A crank turns once a second inside a toy's launcher and drives a slide to and fro by 20 mm. It must also protect its gear: the slide needs 2 N, and the crank should slip in the gear at about 0.12 N m, many times over, if something jams. From the gear's back face, the gear has a recess 24.6 mm across, from 1.4 to 3.7 mm up, with twelve V notches 0.75 mm deep in its rim. The slide's 4.2 mm slot lies from 6.2 to 10.6 mm up. Below, a 6.1 mm bearing ends 9 mm under the gear, where a washer and a 2.6 mm screw must hold the crank. It runs indoors, and 100,000 are needed yearly.

The slide's travel sets the pin 10 mm from the axis. To slip without extra springs, the plate itself has to flex, so I mould crank, clutch and journal together in acetal, which springs back and runs well in a bearing.

- The plate is 24.2 mm across and 2.2 mm thick, and lies in the gear's recess.
- Two curved arms, 1.9 mm thick, carry V noses that stand 0.7 mm past the recess's rim into its notches. Each arm is the other turned half a turn about the axis, so that the gear, which turns anticlockwise from above, draws both noses away from their roots. Mirrored arms would lock: the gear would push one nose toward its arm's root. With 45° flanks and a friction of 0.3, acetal on acetal, that push leans 62° from the radius, but the root lies at only 54°, so the arm wouldn't be bent inward and the gear would take the stalled motor's 0.36 N m, three times what it should. To slip, a nose moves in by 0.7 mm. With acetal's 2600 MPa that takes 4.9 N along the rim and 2.6 N inward, so the two noses let go at 2 × 4.9 × 12.3 = 121 N mm, about 0.12 N m; arms 1.6 mm thick would let go at 0.07 N m. Each arm's root then bears 4.9 × 6.7 + 2.6 × 9.7 = 58 N mm, which is 44 MPa and a strain of 1.7%. A 0.5 mm radius in the corner there spreads the stress. The slip torque is still to be tested.
- The crank pin is 3.95 mm at its tip and ends 10.3 mm up, inside the slot. At 0.12 N m it takes 12 N in mid-stroke and bends with about 9 MPa.
- The journal is 5.9 mm at its foot and cored for the screw.

The part in CadQuery (millimetres):

```python
"""Feed cam. Lies in the clutch gear, in that gear's frame: a plate with the crank pin, two spring arms and a journal."""

import math
import cadquery as cq

PLAY = 0.2
PIN_DRAFT = 0.5
FAR = 80  # reach of a cutter that runs out of the piece
PILOT = 2.0
GEAR_STEP = 2.0
END_PLAY = 0.15
LAST_FACE = 3.7
DECK_Z = -14.8
PLATE = 1.8
FEED_ZS = [-27 + k * GEAR_STEP for k in range(4)]
FEED_FLOOR = -28.2
THROW, CAM_PIN, CAM_JOURNAL = 10, 4, 6
CLUTCH_WEB = 1.4
CLUTCH_R = 12.3
CLUTCH_NOSE = 0.7
CLUTCH_ARM, CLUTCH_SPAN = 1.9, (30, 98)  # its thickness; degrees from the crank pin to the first arm's root and its end
CLUTCH_ROOT = 0.5  # radius in the corner at an arm's root
PUSHER_THICK = 4.4


def slope(angle):
    return math.tan(math.radians(angle))


def polar(radius, angle, centre=(0, 0)):
    return centre[0] + radius * math.cos(math.radians(angle)), centre[1] + radius * math.sin(math.radians(angle))


def post(spot, diameter, tip, root, draft=PIN_DRAFT):
    """A round boss or cored hole along Z: that diameter at tip, and wider by its draft toward root."""
    length = abs(root - tip)
    return cq.Workplane(
        obj=cq.Solid.makeCone(
            diameter / 2,
            diameter / 2 + length * slope(draft),
            length,
            cq.Vector(*spot, tip),
            cq.Vector(0, 0, root - tip),
        )
    )


def cored(spot, diameter, mouth, end):
    """A deep hole: that diameter at the mouth, and narrower by the pin's draft toward the end."""
    return post(spot, diameter, mouth, end, -PIN_DRAFT)


def wedge(way, half, reach=FAR / 2):
    """The outline of an angle about the origin: half to either side of way."""
    return [(0, 0), *(polar(reach, way + k * half) for k in (-1, 0, 1))]


def clutch_nose(angle):
    """A V that stands out of the clutch's rim, toward that angle."""
    tip, root = CLUTCH_R + CLUTCH_NOSE, CLUTCH_R - 0.5
    half = tip - root + 0.15
    return [polar(math.hypot(x, y), angle + math.degrees(math.atan2(y, x))) for x, y in ((root, -half), (tip, -0.15), (tip, 0.15), (root, half))]


CAM_FOOT = FEED_FLOOR - PLATE - END_PLAY

(root, end), rim, foot = CLUTCH_SPAN, CLUTCH_R - PLAY, CAM_FOOT - FEED_ZS[3]
thick = LAST_FACE - CLUTCH_WEB - 0.1
base = cq.Workplane("XY", origin=(0, 0, CLUTCH_WEB))

plate = base.circle(rim).circle(rim - CLUTCH_ARM).extrude(thick)
# Each arm is the other turned half a turn: the gear turns anticlockwise from above, and draws both noses away from their roots
for way in (0, 180):
    gap = wedge(way + 90 + (end - root) / 2, 90 - (end + root) / 2)
    plate = plate.cut(base.polyline(gap).close().extrude(thick))
plate = plate.union(base.circle(rim - 2 * CLUTCH_ARM).extrude(thick))
for way in (0, 180):
    sector = base.circle(rim - CLUTCH_ARM / 2).extrude(thick).intersect(base.polyline(wedge(way, root)).close().extrude(thick))
    plate = plate.union(sector)
for way in (0, 180):
    plate = plate.union(base.polyline(clutch_nose(way + 90)).close().extrude(thick))

corners = [
    plate.edges("|Z")
    .edges(cq.selectors.NearestToPointSelector((*polar(rim - CLUTCH_ARM, way + root), CLUTCH_WEB + thick / 2)))
    .val()
    for way in (0, 180)
]
plate = plate.newObject(corners).fillet(CLUTCH_ROOT)

result = (
    plate.union(post((0, 0), CAM_JOURNAL - 0.1, foot, CLUTCH_WEB + 1))
    .union(post((THROW, 0), CAM_PIN - 0.05, DECK_Z + PUSHER_THICK - 0.3 - FEED_ZS[3], CLUTCH_WEB + 1))
    .cut(cored((0, 0), PILOT, foot, CLUTCH_WEB))
)
```
